Link on the outside of a robot's wheel; it joins the rear knee to the axle and lets the wheel spin freely.

- Datum: knee axis on the inboard face; x toward the axle, z outboard.
- Knee: the inner ring of a 12 x 18 x 4 bearing lies from z = -0.4 to -4.4. An M3 screw in a 4 mm steel tube passes through, head outboard.
- Axle at x = 100: bearing 10 x 15 x 4 from z = 0 to 4. An axle screw with a 12 mm washer turns with the wheel, outboard of the bearing.
- A ring 27.5 across shuts the bearing in from inboard, with six 1.6 mm tapping screws on a 21.5 circle, 5 deep.
- Tyre's outer face at z = -7.
- Sideways knock at the axle: 20 N.
- Room temperature. 800 a year.

With no heat source nearby, PLA will do. The link prints on its outboard face, so the knee journal and the axle bearing's seat both stand upright and come out round.

It is a bar 7 mm thick and 18 mm wide with two 6.5 mm slots. The slotted section has about 94 mm³ of bending modulus. The full 20 N at 79 mm gives 17 MPa there, a third of what PLA bears.

The bearing drops in from inboard against a shoulder with a 13 mm hole. That covers 1 mm of the bearing's edge all round and still lets the 12 mm washer turn freely. The seat is 15.2 mm with eight crush ribs.

The eye is 27.5 mm across, like the closing ring. Its screw pilots then lie 3 mm from the edge and about as far from the seat, so neither side is thin. At the knee, a ribbed journal carries the inner ring, and a low shoulder keeps clear of the outer one.

CAD program (build123d, mm):

```python
"""Outer shank. Origin: knee axis on the inboard face."""

from build123d import *

SHANK = 100
PRESS, SLIP, LEAD_IN, EDGE = 0.08, 0.2, 0.4, 0.8
CRUSH_D, SEAT_RIBS, JOURNAL_RIBS = 1.2, 8, 6
PILOT_16 = 1.3
KNEE_BEARING = (12, 18, 4)
PIVOT_BEARING = (10, 15, 4)
SHOULDER, SHOULDER_H = 1.6, 0.4  # on the diameter, so that it touches one ring only
LINK_T = 7
SHANK_W, BLEND_R = 18, 50
OUTER_EYE = 27.5
OUTER_HOLE = 13
RETAINER_PCD = 21.5
OUTER_SLOTS, OUTER_SLOT_W = ((18, 40), (57, 82)), 6.5
KNEE_SPACER = (3.1, 4, 12)
JOURNAL_L = 2.8
LOW = (Align.CENTER, Align.CENTER, Align.MIN)
FLIP = Rot(180, 0, 0)


def turned(*points):
    """The half section of a round piece, as (diameter, z) corners."""
    with BuildSketch(Plane.XZ, mode=Mode.PRIVATE) as section:
        with BuildLine():
            Polyline(*[(d / 2, z) for d, z in points], close=True)
        make_face()
    return section.sketch


def crush_rib(length):
    """Stands on z = 0; the ring comes over its tapered end"""
    with BuildPart(mode=Mode.PRIVATE) as rib:
        revolve(turned((0, 0), (CRUSH_D, 0), (CRUSH_D, length - CRUSH_D / 2), (CRUSH_D / 2, length), (0, length)))
    return rib.part


def in_seat(diameter, start=0):
    return PolarLocations((diameter - PRESS + CRUSH_D) / 2, SEAT_RIBS, start)


def on_journal(diameter):
    return PolarLocations((diameter + PRESS - CRUSH_D) / 2, JOURNAL_RIBS)


def shank_outline(eye, slots, slot_w):
    """A round-ended bar that blends into its eye; origin at the knee."""
    with BuildSketch(mode=Mode.PRIVATE) as outline:
        with Locations((SHANK / 2, 0)):
            SlotCenterToCenter(SHANK, SHANK_W)
        with Locations((SHANK, 0)):
            Circle(eye / 2)
        fillet(outline.vertices().filter_by_position(Axis.X, SHANK / 2, SHANK - 1), BLEND_R)
        for start, end in slots:
            with Locations(((start + end) / 2, 0)):
                SlotOverall(end - start, slot_w, mode=Mode.SUBTRACT)
    return outline.sketch


def knee_journal():
    """Shoulder and ribbed journal for the F6701 bearing"""
    bore = KNEE_BEARING[0]
    journal, end = bore - SLIP, -SHOULDER_H - JOURNAL_L
    with BuildPart(mode=Mode.PRIVATE) as stub:
        revolve(turned((0, 0), (bore + SHOULDER, 0), (bore + SHOULDER, -SHOULDER_H), (journal, -SHOULDER_H), (journal, end + LEAD_IN), (journal - 2 * LEAD_IN, end), (0, end)))
        with Locations(Pos(0, 0, -SHOULDER_H) * FLIP), on_journal(bore):
            add(crush_rib(JOURNAL_L - SLIP))
    return stub.part


_, outside, width = PIVOT_BEARING
seat = outside + SLIP
with BuildPart() as shank:
    extrude(shank_outline(OUTER_EYE, OUTER_SLOTS, OUTER_SLOT_W), amount=LINK_T)
    chamfer(shank.faces().sort_by(Axis.Z)[-1].outer_wire().edges(), EDGE)
    chamfer(shank.faces().sort_by(Axis.Z)[0].outer_wire().edges(), LEAD_IN)
    add(knee_journal())
    Hole((KNEE_SPACER[1] + SLIP) / 2)
    # The pivot eye, with the seat of a 6700 bearing behind it
    eye = turned((0, 0), (seat + 2 * LEAD_IN, 0), (seat, LEAD_IN), (seat, width), (OUTER_HOLE, width), (OUTER_HOLE, LINK_T), (0, LINK_T))
    revolve(Pos(SHANK, 0) * eye, axis=Axis((SHANK, 0, 0), (0, 0, 1)), mode=Mode.SUBTRACT)
    with Locations(Pos(SHANK, 0, width) * FLIP), in_seat(outside):
        add(crush_rib(width - LEAD_IN))
    # Pilots for the retainer's 1.6 screws, midway between the seat and the eye's edge
    with Locations((SHANK, 0)), PolarLocations(RETAINER_PCD / 2, 6):
        Cylinder(PILOT_16 / 2, LINK_T, align=LOW, mode=Mode.SUBTRACT)

result = shank.part
```
